Two of these rods keep a grapple's jaws turning together. Each joins a pin on one jaw to a pin on the other, 662.4 mm apart and parallel, both 49.9 mm in diameter. At each end it works in a fork 37 mm wide. The forks are welded, so leave about 2 mm of side play.

With one jaw jammed against a stump and prised, a rod takes 150 kN in compression with the jaws open, or 136 kN in tension with them shut. The pins rock through roughly 120° at every grab, in grit. The pin at the far end brings its own grease; the one at the cylinder's end brings none, and can be reached from above and behind. Needed: 300 a year.

Compression governs. A straight bar of 30 × 32 mm, pinned at 662 mm, buckles at π² × 210,000 × 72,000/662² = 340 kN, more than twice the load. Direct stress is 150,000/960 = 156 MPa.

I plasma-cut the link from 30 mm wear plate, 450 HB, and finish both seats in one set-up, since their distance keeps the jaws in step. Each seat is 60 mm for a pressed bronze bush that stands 2.5 mm proud on both faces: 35 mm in a 37 mm fork, so bronze rubs on the fork and not the link.

The eyes are 90 mm across, which leaves 15 mm of steel on each side of the seat, and 136 kN of tension puts 151 MPa there. R60 blends lead into the bar. At the cylinder's end an M10 × 1 hole, angled up and back at 135° from the bar, takes a grease nipple.

The model, in build123d:

```python
"""Link. Makes the jaws turn in opposite senses. The nipple at the cylinder's end, where the origin lies, looks up and back"""

from math import atan2, cos, degrees, dist, radians, sin
from build123d import *

HEIGHT = 924  # flange face over the floor, standing open on its tips
PIVOT_X, PIVOT_DROP = 335, 314
LEFT_LEAD = 2.5  # degrees by which the three-tine jaw is ahead when open
LINK_PIN = (69, -55)  # on the four-tine jaw
BARREL_PIN = (-84, 30)  # on the three-tine jaw
LEAD_IN = 1
NIPPLE_THREAD = 10
SEAT = 60
LINK_T, LINK_W, LINK_EYE, LINK_BLEND, LINK_NIPPLE = 30, 32, 45, 60, 135


def on(circle, heading, inset=0):
    x, y, r = circle[:3]
    return x + (r - inset) * cos(radians(heading)), y + (r - inset) * sin(radians(heading))


def heading(a, b):
    return degrees(atan2(b[1] - a[1], b[0] - a[0]))


def swing(turn):
    """Degrees through which the normal swings in a turn: negative round a convex one."""
    _, _, r, a, b = turn
    return -((a - b) % 360) if r > 0 else (b - a) % 360


def outline(*items, mode=Mode.ADD):
    """A face through corners and turns, joined by straights."""
    ends = [(item, item) if len(item) == 2 else (on(item, item[3]), on(item, item[4])) for item in items]
    with BuildLine() as rim:
        for item, (start, end), (following, _) in zip(items, ends, ends[1:] + ends[:1]):
            if dist(start, end) > 1e-6:
                ThreePointArc(start, on(item, item[3] + swing(item) / 2), end)
            if dist(end, following) > 1e-6:
                Line(end, following)
    make_face(rim.edges(), mode=mode)


FLOOR_TO_PIVOT = HEIGHT - PIVOT_DROP
SIDE_VIEW = Pos(0, 0, FLOOR_TO_PIVOT) * Rot(90, 0, 0)
ABOUT = [Rot(0, 0, 0), Rot(0, 0, 180)]
RIGHT = SIDE_VIEW * Pos(PIVOT_X, 0)
LEFT = ABOUT[1] * RIGHT * Rot(0, 0, -LEFT_LEAD)
LINK_AT = (RIGHT * Pos(*LINK_PIN)).position
BARREL_AT = (LEFT * Pos(*BARREL_PIN)).position
LINK_L = (LINK_AT - BARREL_AT).length
LINK_NIPPLE_PLACE = Rot(0, 0, LINK_NIPPLE) * Pos(LINK_EYE, 0, LINK_T / 2) * Rot(0, 90, 0)

rise = LINK_W / 2 + LINK_BLEND
run = ((LINK_EYE + LINK_BLEND) ** 2 - rise**2) ** 0.5
blend = heading((0, 0), (run, rise))
with BuildPart() as part:
    with BuildSketch():
        outline((0, 0, LINK_EYE, -blend, blend), (run, rise, -LINK_BLEND, blend, 90), (LINK_L - run, rise, -LINK_BLEND, 90, 180 - blend),
                (LINK_L, 0, LINK_EYE, 180 - blend, 180 + blend), (LINK_L - run, -rise, -LINK_BLEND, 180 + blend, 270), (run, -rise, -LINK_BLEND, 270, -blend))
    extrude(amount=LINK_T)
    with Locations((0, 0, LINK_T), (LINK_L, 0, LINK_T)):
        CounterSinkHole(SEAT / 2, SEAT / 2 + LEAD_IN, counter_sink_angle=90)
    with Locations(LINK_NIPPLE_PLACE):
        Hole(NIPPLE_THREAD / 2, LINK_EYE / 2)

result = part.part
```
